A spraying drone stands on two of these, one along each side, and 600 are needed a year. Measured from the floor under the craft's centre, each joins two level 35 mm aluminium tubes whose axes are 470 mm high and run outward at 45 degrees; the joints lie 134 mm to the side and 134 mm fore and aft. A 20 mm crossbar, 267 mm high, is welded to it at both ends and pulls down with 160 N in flight. A hard landing pushes up with 360 N. It must stay within 375 mm of the centre, clear a tank 188 mm in half-width, and stand stably on rough, chemically wet ground.

One tube can be both legs and the skid, which leaves no joint at the ground. I take 22 x 1.5 mm 6061 in the T4 temper, which bends more readily than T6, with two bends of 55 mm centreline radius. The legs splay 20 degrees, so the skid's axis lies 301 mm out, and they spread 11 degrees fore and aft.

On a level hard landing each leg takes 180 N, at worst 167 mm out and 95 mm along from its top weld, a lever of 192 mm: 35 N m / 464 mm³ = 75 MPa, against about 110 MPa yield. The ends are coped to 35.2 mm, so the level tubes stay whole and the weld runs all round. A 3 mm hole in the skid lets the welding gas out. It lies on the inner side, only 7 mm above the ground; left open, it would let in spray liquid, which could then stand 5 mm deep in the tube. So I have it plugged with chemical-resistant sealant once the frame is welded, painted and dry inside.

CAD program (CadQuery, mm):

```python
"""Landing loop. The origin is the middle of the skid's axis, 301 mm out from the craft's centre and 11 mm above the floor;
x runs along the skid, y up the plane of the legs, which leans 20 degrees inward, and z outward. The stubs are the two level tubes."""

import math
import cadquery as cq

ARM_Z = 470                       # arm axes above the floor
TUBE_D = 35
LEG_TOP = 134                     # the legs meet the stubs on a square of twice this
LEG_D, LEG_WALL, LEG_BEND, LEG_SHORT = 22, 1.5, 55, 10
SPLAY, RAKE = 20, 11
WELD_GAP, VENT_D = 0.2, 3


def sin(a):
    return math.sin(math.radians(a))


def cos(a):
    return math.cos(math.radians(a))


def tan(a):
    return math.tan(math.radians(a))


SIDES = (-1, 1)


def rod(d, start, way, length):
    return cq.Workplane(cq.Plane(origin=start, normal=way)).circle(d / 2).extrude(length)


LOOP_H = (ARM_Z - LEG_D / 2) / cos(SPLAY)
SKID_HALF = LEG_TOP + LOOP_H * tan(RAKE)
LEG_END = (LEG_TOP + LEG_SHORT * sin(RAKE), LOOP_H - LEG_SHORT * cos(RAKE))


def stub_way(end):
    """Outward along the stub at one end of a landing loop, seen from the loop."""
    return cq.Vector(end * cos(45), -sin(SPLAY) * cos(45), cos(SPLAY) * cos(45))


def make_landing_loop():
    start = cq.Vector(-LEG_END[0], LEG_END[1], 0)
    corners = [start, cq.Vector(-SKID_HALF, 0, 0), cq.Vector(SKID_HALF, 0, 0), cq.Vector(*LEG_END, 0)]
    path = cq.Wire.makePolygon(corners).fillet(LEG_BEND)
    loop = (
        cq.Workplane(cq.Plane(origin=start, normal=corners[1] - start))
        .circle(LEG_D / 2)
        .circle(LEG_D / 2 - LEG_WALL)
        .sweep(path)
    )
    for s in SIDES:  # coped to the stubs, which stay whole
        way = stub_way(s)
        loop = loop.cut(rod(TUBE_D + WELD_GAP, cq.Vector(s * LEG_TOP, LOOP_H, 0) - way * TUBE_D, way, 2 * TUBE_D))
    return loop.cut(rod(VENT_D, (0, 0, 0), (0, 0, -1), LEG_D))  # vents the welds; plugged with sealant after painting


result = make_landing_loop()
```
